- Carries the pivots of two gripper jaws at the front of an underwater housing.
- Datum: the housing's front face and axis. The face is 39 mm across, with a pilot 16 mm across and 2 mm high, and M3 threads 13 mm either side of the axis.
- Pivots: 26 mm ahead of the face and 26 mm either side. Shoulder screws 5 mm across, with 15 mm of shoulder and an M4 end 5 mm long, hold the jaws. The jaws are 9.6 mm thick and need 0.2 mm of play a side.
- A clevis, 14 mm wide and 20 mm deep, moves along the axis between the pivots. Its back travels from 7 to 20.5 mm ahead of the face.
- Each pivot is pushed toward the face with 520 N. It is also pushed outward: 142 N for a grip at the jaw tips, 676 N for one 20 mm ahead of the pivots.
- Sea water, silt; 40 a year.

The arms must spread to the pivots yet leave the clevis its path, so this is a wide U, milled from 6061-T6 and hard anodised.

Its arms are 20 mm deep, with a 10 mm slot between two 5 mm cheeks for the jaws and their play. The upper cheek is bored 5 mm for the shoulder, the lower threaded M4. The base is a disc 39 mm across and 6 mm thick, fits over the pilot with a 16.1 mm hole, and is held by two M3 screws whose heads lie in the slot.

Each arm is weakest where it leaves the base. A 10 mm inner radius leaves a neck of 7.9 mm. With the grip near the pivots, 520 x 8.4 + 676 x 19.9 = 17.8 N m. On 10 mm of cheek that is about 170 MPa in plain bending, nearer 200 with the corner's curve, against a yield of 240. A grip at the tips gives about 70 MPa.

A base only as deep as the arms is too weak for the grip near the pivots: beside the pilot's hole just 3.9 mm of its 20 mm depth is left. Each arm tips outward over such a base's edge, 17 mm from the axis, with 520 x 9 + 676 x 23 = 20.2 N m. A stainless M3 screw, 4 mm inside that edge, holds 9 N m at its proof load of 2.3 kN; the other 11.2 N m put about 480 MPa on those 3.9 mm, twice the yield. A grip at the tips asks 7.9 N m, which the screws can hold. So the base is a disc as wide as the face, and not a thicker bar, since the clevis leaves no room for more than 6 mm. That leaves 22.9 mm beside the hole, where even the whole 20.2 N m, without the screws' help, puts about 150 MPa in plain bending.

CAD program (build123d, mm):

```python
"""Fork. The housing's axis is z, pointing ahead, and y points up; the housing's front face is at z = 187."""

from functools import cache
from build123d import *

SIDES = ENDS = (-1, 1)  # starboard and port; bow and stern
CLEAR = {2: 2.4, 2.2: 2.5, 2.5: 2.9, 2.9: 3.3, 3: 3.4, 4: 4.5, 5: 5.5}


def mirrored(points):
    return [(side * x, y) for side in SIDES for x, y in points]


TAIL_L, MOTOR_TUBE_L, SEAM_L, ROD_TUBE_L, COLLAR = 7, 90, 2, 72, (39, 16)
SEAM_Z = TAIL_L + MOTOR_TUBE_L
NOSE_Z = SEAM_Z + SEAM_L + ROD_TUBE_L
FORK_Z = NOSE_Z + COLLAR[1]
FORK_PILOT = (16, 2)
FORK_SCREWS = mirrored([(13, 0)])
FORK_T = 20
FORK_BASE = 6
FORK_ROOT_R = 10
PIVOT_X, PIVOT_Z, PIN_D, PIN_SHOULDER = 26, 213, 5, 15
FORK_HALF = [(17, 0), (34, 17, 6), (34, 33, 6), (19, 33, 6), (17, FORK_BASE, FORK_ROOT_R)]
JAW_T = 9.6
JAW_PLAY = 0.2


def outline(corners, plane=Plane.XY):
    """A sketch from corners (x, y, radius, bow)."""
    corners = [(*c, 0, 0)[:4] for c in corners]
    with BuildSketch(plane) as sketch:
        with BuildLine():
            for a, b in zip(corners, corners[1:] + corners[:1]):
                if a[3]:
                    SagittaArc(a[:2], b[:2], -a[3])
                else:
                    Line(a[:2], b[:2])
        make_face()
        for x, y, radius, _ in corners:
            if radius:
                fillet(sketch.vertices().sort_by_distance((x, y, 0))[0], radius)
    return sketch.sketch


def flipped(corners):
    """The mirror image of a run of corners about x = 0."""
    corners = [(*c, 0, 0)[:4] for c in corners]
    return [(-c[0], c[1], c[2], corners[k - 1][3]) for k, c in enumerate(corners)][::-1]


def symmetric(half):
    left = flipped(half)
    return half + left[:-1] + [left[-1][:3]]


def block(x, y, z, mode=Mode.ADD):
    """A box between pairs of coordinates."""
    with Locations((sum(x) / 2, sum(y) / 2, sum(z) / 2)):
        Box(abs(x[1] - x[0]), abs(y[1] - y[0]), abs(z[1] - z[0]), mode=mode)


def facing(point, way):
    """The place of a screw's head or a hole's mouth; way points out of the work."""
    return Location(Plane(point, z_dir=way))


def on_top(points, z):
    return [Pos(x, y, z) for x, y in points]


def holes(places, d, depth):
    with Locations(*places):
        Cylinder(d / 2, depth, align=(Align.CENTER, Align.CENTER, Align.MAX), mode=Mode.SUBTRACT)


JAW_GAP = JAW_T + 2 * JAW_PLAY


def pin_place(x):
    return facing((x, FORK_T / 2, PIVOT_Z), (0, 1, 0))


def pin_holes(xs):
    """A reamed hole in the upper cheek and a thread in the lower one."""
    holes([pin_place(x) for x in xs], PIN_D, PIN_SHOULDER)
    holes([pin_place(x) for x in xs], 4, FORK_T)


@cache
def make_fork():
    with BuildPart() as fork:
        extrude(outline(symmetric([(c[0], FORK_Z + c[1], *c[2:]) for c in FORK_HALF]), Plane.XZ), FORK_T / 2, both=True)
        with Locations((0, 0, FORK_Z)):  # the base is as wide as the housing's face, for strength beside the pilot's hole
            Cylinder(COLLAR[0] / 2, FORK_BASE, align=(Align.CENTER, Align.CENTER, Align.MIN))
        block((-2 * PIVOT_X, 2 * PIVOT_X), (-JAW_GAP / 2, JAW_GAP / 2), (FORK_Z + FORK_BASE, 2 * PIVOT_Z), Mode.SUBTRACT)
        holes([Pos(0, 0, FORK_Z + FORK_BASE)], FORK_PILOT[0] + 0.1, FORK_BASE)
        holes(on_top(FORK_SCREWS, FORK_Z + FORK_BASE), CLEAR[3], FORK_BASE)
        pin_holes((-PIVOT_X, PIVOT_X))
    return fork.part


result = make_fork()
```
